- Carries both eyes and the eyelid motor across the top of a figure's skull.
- Datum: midway between the eyes, on the plate's plane, which stands across the head.
- Eye pins: 10 mm, 142 mm to each side, pointing forward.
- Eyelid gearmotor behind the plate: shaft at the datum with a 13 mm boss; M4 threads 15 mm to each side, 13 mm above and 35 mm below.
- Home switch, M8 x 1, 28 mm above the datum.
- Support from behind: two upright 5 mm gussets, inner faces 196 mm apart, from 39 to 139 mm below the datum.
- A 20 mm tube pulls forward at mid-width, 56 mm below, with about 200 N.
- Room: 44 mm above the datum, 186 mm to each side.
- 12 a year.

One laser-cut plate sets eyes and motor in a fixed relation, so the centres of the lid linkage don't depend on assembly.

The lower part is 218 mm wide. It lies against the gussets and stands 6 mm beyond their outer faces for the weld. The tube pulls midway between them: 200 × 0.196 / 4 = 10 N m, which over some 100 mm of 5 mm plate is about 24 MPa. Mild steel is ample, and 5 mm also gives the switch five turns of thread.

Above the gussets the plate spreads into two arms, 26 mm high at their ends, which reach 14 mm past each eye pin. Their 10.3 mm holes locate the pins for welding. The top narrows to a tab that holds the switch and ends at 39 mm, 5 mm under the limit. A 16 mm hole clears the motor's boss, so the gearbox sits flat.

The part in build123d (millimetres):

```python
"""Eye plate."""

import math
from collections import namedtuple
from build123d import *

SIDES = (-1, 1)  # left, right
EYE = (902, 142, 1084)
LID_RANGE = (0, 55)
PLATE = 5
LINK_SETTING = 6
SKULL_Y = 98
SKULL_TOP = 945
GUSSET = (80, 100)
EYE_PLATE_X = 1070
Motor = namedtuple("Motor", "x y thick worm can shaft key holes screw depth")  # gearbox from and to, worm offset, motor diameter and length
SIZE_58X40 = Motor((-40, 18), (-20, 20), 33, 0, (31.5, 52), 8, 0, [(x, 15 * j) for x in (-35, 13) for j in SIDES], 4, 6)
HOME_SWITCH = (8, 35)
HOME_GAP = 1
TARGET = (6, 10)  # the bolt under a crank's flag, whose head the switch sees
RodEnd = namedtuple("RodEnd", "d ball_width eye_width eye ball reach thread neck flats grams spacer crank_z crank_thick screws")  # ISO 12240-4 K
ROD_ENDS = {10: RodEnd(10, 14, 10.5, 26, 19.05, 43, 20, 15, 17, (55, 17), 5, 13, 15, (30, 40)), 6: RodEnd(6, 9, 6.75, 18, 12.7, 30, 12, 10, 11, (20, 5), 5, 13, 15, (25, 30)),
            3: RodEnd(3, 6, 4.5, 12, 7.94, 21, 10, 6.5, 7, (4.5, 1.5), 2, 9, 6, (20, 20))}
BOLT_HEAD = {6: 4, 10: 6.4, 12: 7.5, 14: 8.8}
THIN_NUT = {3: 1.5, 6: 3, 8: 4, 10: 5}
CLEAR = {3: 3.4, 4: 4.5, 6: 6.6, 10: 11, 12: 13.5, 14: 15.5}
EYE_PIN = 10


def polar(r, angle):
    return Vector(r, 0).rotate(Axis.Z, angle)


def heading(v):
    return math.degrees(math.atan2(v.Y, v.X))


def meet(a, ra, b, rb, hand):
    """The point ra from a and rb from b, to the left (1) or right (-1) of the line from a to b."""
    d = (b - a).length
    return a + polar(ra, heading(b - a) + hand * math.degrees(math.acos(max(-1, min(1, (ra * ra + d * d - rb * rb) / (2 * ra * d))))))


class Drive:
    """A crank and rocker, in the plane of the gearmotor's mounting face; rest is the lever's angle off mid-stroke.
    A long rod runs in a tube, which keeps it from buckling."""

    def __init__(self, motor, size, face, pivot, crank, lever, hand, rest=0, branch=1, key=180, long=False, lever_plate=PLATE):
        self.motor, self.end, self.plane, self.face, self.crank, self.lever, self.key = motor, ROD_ENDS[size], face, face.location, crank, lever, key
        self.pivot = Vector(*tuple(face.to_local_coords(Vector(pivot)))[:2])
        distance, height = self.pivot.length, math.sqrt(lever ** 2 - crank ** 2)
        self.rod = math.sqrt(distance ** 2 - height ** 2)
        self.lever_pin = self.pivot + polar(lever, heading(-self.pivot) + hand * math.degrees(math.acos(height / distance)) + rest)
        self.crank_pin = meet(Vector(), crank, self.lever_pin, self.rod, branch)
        self.stud = 2 * round((self.rod - 2 * self.end.reach + 1.6 * self.end.thread) / 2)
        self.ball_z = self.end.crank_z + self.end.crank_thick + self.end.spacer + self.end.ball_width / 2
        self.tube = round(self.rod - 2 * (self.end.reach + 2 * THIN_NUT[size] + LINK_SETTING)) if long else 0
        self.lever_plate = lever_plate
        self.switch = motor.x[1] + 10
        self.target = BOLT_HEAD[TARGET[0]] if crank + 2 * size > self.switch else 0  # where the crank's arm passes the switch too, it stays out of range
        self.switch_z = self.end.crank_z - self.target - HOME_GAP

    def world(self, point, z=0):
        return self.plane.from_local_coords((*tuple(point)[:2], z))

    def holes(self, plane):
        """What the motor's plate needs, in that plate's plane: shaft, screws and the home switch's thread."""
        holes = [((0, 0), self.motor.shaft + 8), *((p, CLEAR[self.motor.screw]) for p in self.motor.holes), ((self.switch, 0), HOME_SWITCH[0])]
        return [(*on(plane, self.world(p)), d) for p, d in holes]

    def pin(self, plane):
        return on(plane, self.world(self.lever_pin))


def on(plane, point):
    return tuple(plane.to_local_coords(Vector(point)))[:2]


def across(x, z, y=0):
    """A plane across the body: its x to the right, its y up, its z back."""
    return Plane((x, y, z), (0, 1, 0), (1, 0, 0))


BLINK = Drive(SIZE_58X40, 3, Plane((EYE_PLATE_X + PLATE, 0, EYE[2]), (0, 0, 1), (-1, 0, 0)), (0, -EYE[1], EYE[2]), 13, 27, -1, LID_RANGE[1] / 2, key=-120)


def mirrored(half):
    """An outline from its right half, listed from the bottom up."""
    return [*half, *[(-x, y) for x, y in half[::-1]]]


def flat(outline, holes=(), windows=(), slot=None, thickness=PLATE, corner=4):
    """A laser-cut plate; holes are (x, y, diameter), the slot (width, heading) opens from the origin to the edge."""
    with BuildPart() as part:
        with BuildSketch() as sketch:
            Polygon(*outline, align=None)
            for window in windows:
                Polygon(*window, align=None, mode=Mode.SUBTRACT)
            fillet(sketch.vertices(), corner)
            for x, y, d in holes:
                with Locations((x, y)):
                    Circle(d / 2, mode=Mode.SUBTRACT)
            if slot:
                SlotCenterPoint(polar(100, slot[1]), (0, 0), slot[0], mode=Mode.SUBTRACT)
        extrude(amount=thickness, dir=(0, 0, 1))
    return part.part


low, y = SKULL_TOP + PLATE - EYE[2], SKULL_Y + PLATE + 6

result = flat(mirrored([(y, low), (y, low + GUSSET[1] - 10), (EYE[1] + 14, -12), (EYE[1] + 14, 14), (16, BLINK.switch + 11)]),
            BLINK.holes(across(0, EYE[2])) + [(side * EYE[1], 0, EYE_PIN + 0.3) for side in SIDES])
```
